The table is the moving top of a belt slide. Datum: carriage centre (x along travel, y across) and machine bed (z). 1,000 a year.

- Tool: face at z 55.5, four M5 on 45 × 42 mm, 3 H7 dowel holes 8 mm deep at (15, 21) and (−15, −21).
- Below: saddle top at z 40. M4 threads at x ±5, y ±5.5; 3 mm pins at (20, −6) and (−20, 6).
- It reaches the saddle through a slot 26 mm wide in the body, whose top is at z 42.8.
- A steel band, 30 mm wide, lies on the slot at z 43. It must pass through the table, bent no tighter than 75 mm radius, guided by four screwed-in plastic shoes.
- A cover plate and a switch flag screw on top, M3 at x ±5, y ±21, below the tool face.
- Grease passes from an M3 nipple on the +y side to the saddle at x 11.5, y 0.
- Load 15 kg; in a crash 530 N, 50 mm above the tool face.
- At most 125 mm long, 64 mm wide.

The band has to rise over whatever joins table and saddle, and that sets the shape. A keel 47 × 23.6 mm goes down through the slot with 1.2 mm each side. The web above it stops at z 49, and the four M4 heads sink level with it. The band crosses up to 1.5 mm higher and comes down through a window on each side. Bending it gently takes most of the 116 mm length.

Tool forces enter at four pads, 20 × 9 mm, standing 4 mm above the top so that cover plate, flag and screw heads stay below the tool. In a crash the load pitches the web with 530 × 59 = 31 000 N mm, half on each side of the keel. Each half of the 28 × 5.5 mm web then takes 31 000 / 2 / 18.7 = 830 N, at most 9.2 mm outside the keel: some 110 MPa, under half the yield of 6061-T6.

It is milled from above and below, with the grease way drilled across, and anodised. The M5 threads run through 12 mm; a longer screw would reach the body's cover, 0.7 mm below.

CAD program (CadQuery, mm):

```python
"""Table. Drawn at its height above the machine bed."""

import math
import cadquery as cq

HEIGHT = 43
EDGE_BREAK = 0.3
TAP_DRILL = {2.5: 2.05, 3: 2.5, 4: 3.3, 5: 4.2}
CLEAR = {2.5: 2.9, 3: 3.4, 4: 4.5}
SINK_D = 7.6
PIN_D = 3
PIN_FREE = PIN_D + 0.02
BLOCK_H = 16
PORT_THREAD = 4
SEAT_Z = 5.5
STRIP_T = 0.15
CREST_R, VALLEY_R, STRIP_SLOPE = 130, 75, math.radians(15.5)  # its wave inside the table
WAVE_X, WAVE_H = (CREST_R + VALLEY_R) * math.sin(STRIP_SLOPE), (CREST_R + VALLEY_R) * (1 - math.cos(STRIP_SLOPE))
SADDLE_Z = SEAT_Z + BLOCK_H
SADDLE_H = 18.5
TABLE_L, TABLE_W, TABLE_R, TABLE_BEVEL = 116, 58, 5, 1.5
TABLE_Z, TABLE_TOP, PAD_Z, NOTCH_Z = 43.5, 51.5, 55.5, 45.5
PAD_L, PAD_W, PAD_R, PAD_PITCH = 20, 9, 1, (40, 42)
TOOL_HOLES = (45, PAD_PITCH[1])  # M5
DOWEL_PITCH, DOWEL_D, DOWEL_DEPTH = 30, 3, 8  # H7
DOWELS = [(side * DOWEL_PITCH / 2, side * PAD_PITCH[1] / 2) for side in (-1, 1)]
KEEL_L, KEEL_W, KEEL_R, KEEL_Z = 47, 23.6, 2, SADDLE_Z + SADDLE_H  # reaches down between the covers
TABLE_SCREWS = (10, 11)
TABLE_SCREW_Z = 45
TABLE_PINS = [(side * 20, -side * 6) for side in (-1, 1)]
STRIP_WAY, WAY_X, WAY_R = 33, 48, 2.6  # the strip's way under the cap
WEB_X, WEB_Z = 14, 49
HOLLOW_X, HOLLOW_W = 32, 52
SHOE_L = 9
SHOE_T = 3
SHOE_EDGE_R = 1
LIFTER_X, WIPER_X = WEB_X + SHOE_L / 2, WAY_X + SHOE_L / 2  # two shoes lift the strip, two lay it down and wipe it
LIFTER_Z = HEIGHT + WAVE_H - CREST_R + math.sqrt((CREST_R - SHOE_EDGE_R) ** 2 - (WEB_X + SHOE_L - SHOE_EDGE_R) ** 2) + SHOE_EDGE_R - SHOE_T
WIPER_Z = HEIGHT + VALLEY_R - math.sqrt((VALLEY_R - STRIP_T - SHOE_EDGE_R) ** 2 - (WAVE_X - WAY_X - SHOE_EDGE_R) ** 2) - SHOE_EDGE_R + SHOE_T
CAP_SCREWS = (10, PAD_PITCH[1])
GREASE_X, GREASE_Z, GREASE_D = 11.5, 46, 2


def box_outline(u0, u1, v0, v1, radius=0):
    return (u0, u1, v0, v1, radius)


def mirrored(outline):
    u0, u1, v0, v1, radius = outline
    return (-u1, -u0, v0, v1, radius)


def pair(outline):
    return [outline, mirrored(outline)]


def grid(along, across):
    return [(x * along / 2, y * across / 2) for x, y in ((-1, -1), (1, -1), (1, 1), (-1, 1))]


def prism(outline, floor, top):
    u0, u1, v0, v1, radius = outline
    block = cq.Workplane("XY").box(u1 - u0, v1 - v0, top - floor, centered=False).translate((u0, v0, floor))
    return block.edges("|Z").fillet(radius) if radius else block


TABLE_OUTLINE = box_outline(-TABLE_L / 2, TABLE_L / 2, -TABLE_W / 2, TABLE_W / 2, TABLE_R)
KEEL = box_outline(-KEEL_L / 2, KEEL_L / 2, -KEEL_W / 2, KEEL_W / 2, KEEL_R)
PADS = [box_outline(x - PAD_L / 2, x + PAD_L / 2, y - PAD_W / 2, y + PAD_W / 2, PAD_R) for x, y in grid(*PAD_PITCH)]
WEB_WAY = box_outline(-HOLLOW_X, HOLLOW_X, -STRIP_WAY / 2, STRIP_WAY / 2, WAY_R)
LIFTER_SEATS = pair(box_outline(WEB_X, WAY_X, -STRIP_WAY / 2, STRIP_WAY / 2, WAY_R))
HOLLOWS = pair(box_outline(HOLLOW_X, WAY_X, -HOLLOW_W / 2, HOLLOW_W / 2, WAY_R))
STRIP_WINDOWS = pair(box_outline(KEEL_L / 2, WAY_X, -STRIP_WAY / 2, STRIP_WAY / 2, WAY_R))
WIPER_SEATS = pair(box_outline(WAY_X - SHOE_L, WAY_X + SHOE_L, -STRIP_WAY / 2, STRIP_WAY / 2, WAY_R))
NOTCHES = pair(box_outline(WAY_X, TABLE_L, -STRIP_WAY / 2, STRIP_WAY / 2))
SHOE_SCREWS = [(side * x, 0) for x in (LIFTER_X, WIPER_X) for side in (-1, 1)]

table = prism(TABLE_OUTLINE, TABLE_Z, TABLE_TOP).faces(">Z").edges().chamfer(TABLE_BEVEL)
table = table.union(prism(KEEL, KEEL_Z, TABLE_Z))
for pad in PADS:
    table = table.union(prism(pad, TABLE_TOP, PAD_Z))
for rooms, floor, top in (
    ([WEB_WAY], WEB_Z, TABLE_TOP),
    (LIFTER_SEATS + HOLLOWS, LIFTER_Z, TABLE_TOP),
    (STRIP_WINDOWS, TABLE_Z, TABLE_TOP),
    (WIPER_SEATS, TABLE_Z, WIPER_Z),
    (NOTCHES, TABLE_Z, NOTCH_Z),
):
    for room in rooms:
        table = table.cut(prism(room, floor, top))

pad_plane = cq.Workplane("XY", origin=(0, 0, PAD_Z))
web_plane = cq.Workplane("XY", origin=(0, 0, WEB_Z))
keel_plane = cq.Workplane(cq.Plane(origin=(0, 0, KEEL_Z), xDir=(1, 0, 0), normal=(0, 0, -1)))  # its y runs backwards

for places, diameter in ((grid(*TOOL_HOLES), 5), (grid(*CAP_SCREWS) + SHOE_SCREWS, 3)):
    table = table.copyWorkplane(pad_plane).pushPoints(places).hole(diameter)
table = (
    table.copyWorkplane(web_plane)
    .pushPoints(grid(*TABLE_SCREWS))
    .cboreHole(CLEAR[4], SINK_D, WEB_Z - TABLE_SCREW_Z)
)
table = (
    table.copyWorkplane(keel_plane)
    .pushPoints([(x, -y) for x, y in TABLE_PINS])
    .cskHole(PIN_FREE, PIN_FREE + 2 * EDGE_BREAK, 90)
)
table = (
    table.copyWorkplane(pad_plane)
    .pushPoints(DOWELS)
    .cskHole(DOWEL_D, DOWEL_D + 2 * EDGE_BREAK, 90, DOWEL_DEPTH)
)

table = table.cut(cq.Workplane("XY", origin=(GREASE_X, 0, KEEL_Z)).circle(GREASE_D / 2).extrude(GREASE_Z - KEEL_Z))
port = cq.Workplane("XZ", origin=(GREASE_X, TABLE_W / 2, GREASE_Z))
table = table.cut(port.circle(TAP_DRILL[3] / 2).extrude(TABLE_W / 2, combine=False))
table = table.cut(port.circle(3 / 2).extrude(PORT_THREAD, combine=False))

result = table
```
